Cassettes stacked three high must not slide off each other. A pin in the top edge of each aluminium side wall, two per cassette and 6,000 a year, enters a socket in the cassette above. The pin's hole is 5 mm across and 8 mm deep, in an edge 12 mm thick; the socket is 5.5 mm across and 6 mm deep. The wall edges carry the weight, so the pin must never reach the socket's end. A shove as strong as the weight of two full cassettes puts 77 N sideways on each pin. Operators lower the upper cassette by eye. The pin must stay in for good through water rinses and drying at 80 °C.

The pin stands 5 mm proud, 1 mm short of the socket's end, and at 5 mm across it has 0.25 mm of play all round. A 2 mm radius on the tip leaves a flat only 1 mm wide, so it finds the socket from about 2 mm off centre.

It is turned from stainless 304 bar, which needs no coating against the water. To hold without glue, 4 mm of the buried length is knurled to 5.08 mm, 0.08 mm over the hole. Ahead of the knurl, a 1 mm lead-in at 15 degrees starts the pin straight. The buried length equals the hole's 8 mm depth: pressed home, the pin always stands out by the same amount.

Sideways, 77 N at the very tip gives 77 × 5 / 12.3 = 31 MPa at the root, which is little.

The model, in FreeCAD:

```python
"""Stacking pin. z = 0 lies in the plate's top edge."""

from math import cos, radians, sin, tan
import FreeCAD as App
import Part
from FreeCAD import Vector

PIN_D, PIN_PROUD, PIN_TIP_R = 5, 5, 2
PIN_IN, PIN_TIGHT, PIN_LEAD, PIN_LEAD_ANGLE = 8, 0.08, 1, 15  # pressed to the bottom of its hole
KNURL_L = 4  # straight knurl behind the lead-in, drawn plain

r, lead = (PIN_D + PIN_TIGHT) / 2, PIN_LEAD * tan(radians(PIN_LEAD_ANGLE))
knurl_top = PIN_LEAD + KNURL_L - PIN_IN

# half profile in the XZ plane, with the tip's rounding drawn in
tip_x, tip_z = PIN_D / 2 - PIN_TIP_R, PIN_PROUD - PIN_TIP_R
tip_start = Vector(PIN_D / 2, 0, tip_z)
tip_mid = Vector(tip_x + PIN_TIP_R * cos(radians(45)), 0, tip_z + PIN_TIP_R * sin(radians(45)))
tip_end = Vector(tip_x, 0, PIN_PROUD)

side = Part.makePolygon([
    Vector(0, 0, -PIN_IN),
    Vector(r - lead, 0, -PIN_IN),
    Vector(r, 0, PIN_LEAD - PIN_IN),
    Vector(r, 0, knurl_top),
    Vector(PIN_D / 2, 0, knurl_top + PIN_LEAD),
    tip_start,
])
tip = Part.Arc(tip_start, tip_mid, tip_end).toShape()
back = Part.makePolygon([tip_end, Vector(0, 0, PIN_PROUD), Vector(0, 0, -PIN_IN)])
half = Part.Face(Part.Wire(side.Edges + [tip] + back.Edges))

pin = half.revolve(Vector(0, 0, 0), Vector(0, 0, 1), 360)

result = pin
Part.show(result)
```
